A motor drum needs closing at the back. The closing part also carries the rotor's rear bearing and the driver board. The datum is the drum's rear face; "in" is toward the motor. Sizes in mm.

- Drum: register 88.6, 2 deep; eight M3 on a 94 circle, first at 22.5°, in lugs 5 across. Its rim is 92 across, with a tab for the leads that reaches 49 right of centre and is 11 wide at its end.
- Rotor bearing 12 × 18 × 4, from 4.5 to 0.5 in. Behind it a wave spring, 17.9 across, needs 1.3 and pushes with up to 17 N.
- Encoder bearing 3 × 7 × 3, 15 above centre, from 4 to 1 in.
- Encoder gears, 15 and 17 across on these two axes, from 2 out; the larger one's hub, 6 across, from 0.4 out.
- The rotor's web turns 5 in.
- Driver board 6 out, on four M2 on a 40 circle, with spacers 4 across; cover on four M2 on a 53 circle; all at 45°.
- Lead plug, 7 × 14.6, passes through 23.6 right of centre; two M2 at 10.2 above and below hold its head, 7 × 25.4, which seats 2 out. Its leads come from the right edge and need room to 2 out.
- Splashing water; 1,000 a year.

Pockets, bosses and a window off the axis make this a milled part, in black anodised 6061-T6.

The plate is 3 mm thick. Pockets from inside thin it to a 1 mm skin and leave 4.4 mm ribs at 45°. All eight M2 threads for board and cover lie in those ribs, so the cover screws get the full 3 mm. The right pocket runs into the tab and gives the leads their room.

The spigot is 88.56 mm across and centres the plate with 0.04 mm of play. Non-setting flange sealant on the joint face and under the cover's rim keeps splashes out. The cover screws' threads run through into the drum, so thread locker seals them. A boss reaches 4 mm in and stays 1 mm clear of the rotor's web. Its main seat is bored to measure 18.01 mm after anodising, so the bearing can slide under the spring. The small seat has 0.04 mm of play for adhesive and a 1 mm lip behind the bearing.

A recess 1.4 mm deep in the outer face clears the encoder gears by 0.4 mm. Shallow spot faces locate the board's spacers.

The model, in CadQuery:

```python
"""Rear plate. Closes the drum and carries the rotor's rear bearing. Its joint face is z = 0, and z runs out, away from the motor.
The values named z_ count from the drive's output face instead, where the joint face is 41."""

import math
import cadquery as cq

body_d = 92
body_length = 44  # without the driver
lug_count, lug_circle, lug_r, lug_hole = 8, 94, 2.5, 3.2
lug_blend = 3.5
tab_reach, tab_width, tab_flank, tab_corner = 49, 11, 30, 2
cover_screw_circle, cover_screw_angles = 53, [45, 135, 225, 315]
room_corner = 2.2
edge, lead_in, wide_lead_in = 0.2, 0.3, 0.5
slip = 0.04
h7 = 0.01
m2 = 2
clearance = {m2: 2.2}
rotor_bearing = (12, 18, 4)  # 6701-ZZ C3
wheel_bearing = (3, 7, 3)  # 683-ZZ
wave_washer = (14.5, 17.9, 1.3)  # two turns, 2.8 free, 10 N a mm: 9 to 17 N in a gap of 1.9 to 1.1
rotor_seat = rotor_bearing[1] + h7
wheel_seat = wheel_bearing[1] + slip
module = 0.5
hub_shoulder = 2.3
pinion_teeth = 28
wheel_teeth = 32
wheel_y = module * (pinion_teeth + wheel_teeth) / 2
drum_bore = 88.2
register_d = 88.6
channel_reach, channel_width, channel_corner = 47.9, 10.4, 2.7  # way for the leads in the tab
plate_thick, plate_skin, spigot_bore, spigot_height = 3, 1, 86.4, 1.5
rib_width, pocket_d, pocket_bore, wheel_pocket_bore, pocket_corner = 4.4, 86, 24, 52, 2.7
boss_height, rotor_boss_d, wheel_boss_seat_d, boss_blend = 4, 20.6, 12, 2.7
rotor_lip_d, wheel_lip_d, wheel_well_d, wheel_lip = 16.2, 5.5, 10, 1
gear_room_d, gear_room_depth = 19, 1.4
window_x, window_size = 23.6, (7.2, 14.8)  # the motor plug comes up here
spacer_spot_d, spacer_spot = 4.1, 0.5  # spot faces that locate the board's spacers
plug_screws = [(window_x, -10.2), (window_x, 10.2)]
board_screw_circle = 40
z_hub = 34.2
z_plate = body_length - plate_thick
z_rotor_bearing = z_hub + hub_shoulder
z_spring = z_rotor_bearing + rotor_bearing[2]


def polar(r, angle):
    return r * math.cos(math.radians(angle)), r * math.sin(math.radians(angle))


def circle_of(d, angles):
    return [polar(d / 2, a) for a in angles]


def turned(corners):
    """A turned piece, from corners (diameter, z)."""
    return (
        cq.Workplane("XZ")
        .polyline([(d / 2, z) for d, z in corners])
        .close()
        .revolve(360, (0, 0, 0), (0, 1, 0))
    )


def on_circle(d):
    return lambda e: abs(math.hypot(e.Center().x, e.Center().y) - d / 2) < 1e-4


def plate_body():
    """A round with the side tab and the lugs."""
    foot = drum_bore / 2 - 1
    spread = tab_width / 2 + (tab_reach - foot) * math.tan(math.radians(tab_flank))
    return (
        cq.Workplane("XY")
        .circle(body_d / 2)
        .extrude(plate_thick)
        .polyline([(foot, -spread), (tab_reach, -tab_width / 2), (tab_reach, tab_width / 2), (foot, spread)])
        .close()
        .extrude(plate_thick)
        .polarArray(lug_circle / 2, 180 / lug_count, 360, lug_count)
        .circle(lug_r)
        .extrude(plate_thick)
        .edges("|Z")
        .filter(on_circle(body_d))
        .fillet(lug_blend)
        .edges("|Z and >X")
        .fillet(tab_corner)
        .faces(">Z")
        .edges()
        .chamfer(edge)
    )


def lead_channel():
    length = 2 * (channel_reach - drum_bore / 2) + channel_corner
    return (
        cq.Workplane("XY", origin=(channel_reach - length / 2, 0, -spigot_height))
        .rect(length, channel_width)
        .extrude(spigot_height + plate_thick - plate_skin)
        .edges("|Z")
        .fillet(channel_corner)
    )


def plate_boss():
    return (
        cq.Workplane("XY")
        .circle(rotor_boss_d / 2)
        .extrude(-boss_height)
        .pushPoints([(0, wheel_y)])
        .circle(wheel_boss_seat_d / 2)
        .extrude(-boss_height)
        .edges("|Z")
        .filter(on_circle(rotor_boss_d))
        .filter(lambda e: e.Center().y > 1)
        .fillet(boss_blend)
    )


def plate_bay(bore, angle):
    """The bay between two ribs, from diameter bore outwards, with its middle at angle."""
    inner, outer = bore / 2, pocket_d / 2
    inner_angle, outer_angle = (
        cover_screw_angles[0] - math.degrees(math.asin(rib_width / 2 / r)) for r in (inner, outer)
    )
    return (
        cq.Workplane("XY")
        .moveTo(*polar(inner, -inner_angle))
        .lineTo(*polar(outer, -outer_angle))
        .threePointArc((outer, 0), polar(outer, outer_angle))
        .lineTo(*polar(inner, inner_angle))
        .threePointArc((inner, 0), polar(inner, -inner_angle))
        .close()
        .extrude(plate_thick - plate_skin)
        .edges("|Z")
        .fillet(pocket_corner)
        .rotate((0, 0, 0), (0, 0, 1), angle)
    )


def gear_room():
    return (
        cq.Workplane("XY", origin=(0, wheel_y / 2, plate_thick))
        .slot2D(wheel_y + gear_room_d, gear_room_d, 90)
        .extrude(-gear_room_depth)
    )


def lead_window():
    return (
        cq.Workplane("XY", origin=(window_x, 0, 0))
        .rect(*window_size)
        .extrude(plate_thick)
        .edges("|Z")
        .fillet(room_corner)
    )


board_holes = circle_of(board_screw_circle, cover_screw_angles)
plate_taps = circle_of(cover_screw_circle, cover_screw_angles) + board_holes
rotor_seat_floor = z_spring + wave_washer[2] - z_plate
wheel_seat_floor = wheel_bearing[2] - boss_height

spigot_d = register_d - slip
spigot = turned([
    (spigot_bore, 0),
    (spigot_bore, -spigot_height),
    (spigot_d - 2 * lead_in, -spigot_height),
    (spigot_d, -spigot_height + lead_in),
    (spigot_d, 0),
])
rotor_bore = turned([
    (0, -boss_height),
    (rotor_seat + 2 * wide_lead_in, -boss_height),
    (rotor_seat, -boss_height + wide_lead_in),
    (rotor_seat, rotor_seat_floor),
    (rotor_lip_d, rotor_seat_floor),
    (rotor_lip_d, plate_thick),
    (0, plate_thick),
])
wheel_bore = turned([
    (0, -boss_height),
    (wheel_seat + 2 * lead_in, -boss_height),
    (wheel_seat, -boss_height + lead_in),
    (wheel_seat, wheel_seat_floor),
    (wheel_lip_d, wheel_seat_floor),
    (wheel_lip_d, wheel_seat_floor + wheel_lip),
    (wheel_well_d, wheel_seat_floor + wheel_lip),
    (wheel_well_d, plate_thick),
    (0, plate_thick),
]).translate((0, wheel_y, 0))

# Four bays between the ribs; the right one runs on into the tab and holds the leads.
plate = (
    plate_body()
    .cut(plate_bay(pocket_bore, 0))
    .cut(plate_bay(wheel_pocket_bore, 90))
    .cut(plate_bay(pocket_bore, 180))
    .cut(plate_bay(pocket_bore, 270))
    .union(spigot)
    .cut(lead_channel())
    .union(plate_boss())
    .cut(gear_room())
    .cut(lead_window())
    .cut(rotor_bore)
    .cut(wheel_bore)
)
plate = (
    plate.faces(">Z")
    .workplane(origin=(0, 0, plate_thick))
    .polarArray(lug_circle / 2, 180 / lug_count, 360, lug_count)
    .hole(lug_hole)
    .pushPoints(plate_taps)
    .hole(m2)
    .pushPoints(plug_screws)
    .hole(clearance[m2])
    .pushPoints(board_holes)
    .hole(spacer_spot_d, spacer_spot)
)

result = plate
```
